Two 30 x 55 x 13 angular-contact bearings run back to back on a 30 mm ground spindle, at up to 1,333 rpm. Their outer rings are pressed into a steel housing, with about 0.01 mm of interference, and bear on two shoulders in it, nominally 7 mm apart, with a 49 mm bore between them. The part wanted sits between the inner rings, which are 38.1 mm across at the shoulder, and a nut clamps the stack. It must set a preload of 300 N whatever the small errors of housing and bearings, and keep it as the spindle warms by some 20 K. One goes into each of 40 instruments a year.

The preload depends on a few micrometres between this ring's length and the distance of the housing's shoulders, so no fixed length will do. The ring is turned a little long; the gap between the inner rings is gauged with the outer rings pressed home in the housing and 300 N pushing the inner rings together, and its faces are then ground parallel to that length plus what the fit on the spindle adds. Outer rings gauged loose would mislead: the press narrows each outer raceway by some 0.008 mm, which at a contact angle of 25 degrees calls for a ring longer by 2 x 0.004 / tan 25° = 0.017 mm. Without that the preload would be far too high. The inner rings are gauged off the spindle, as a press of only 0.003 mm on it could hold them by friction against the whole 300 N. Each 0.001 mm of press measured between spindle and rings widens the inner raceways by some 0.0008 mm, and so adds 2 x 0.0004 / tan 25° = 0.0017 mm. Nominally the ring is 7 mm long.

It is C45, so it grows with the steel housing. Aluminium would grow about 11.5e-6 x 7 x 20 = 0.0016 mm more and shift the preload.

The bore is 30.1 mm, which slides over the spindle without trying to centre on it. The outside is 38 mm, which uses nearly the whole face of the inner rings and stays 5.5 mm clear of the housing.

The part in CadQuery (millimetres):

```python
"""Spindle spacer."""

import cadquery as cq

SMALL_BEARING = dict(bore=30, od=55, width=13, ball=7.1, balls=14)  # 7006, sealed
SMALL_LAND = 38
UPPER_SEAT, LOWER_SEAT = -73, -80  # the bearings' backs


def ring(bore, od, z0, z1, edge=0.3):
    return (
        cq.Workplane("XY", origin=(0, 0, z0))
        .circle(od / 2)
        .circle(bore / 2)
        .extrude(z1 - z0)
        .faces("|Z")
        .edges()
        .chamfer(edge)
    )


result = ring(SMALL_BEARING["bore"] + 0.1, SMALL_LAND, 0, UPPER_SEAT - LOWER_SEAT)
```
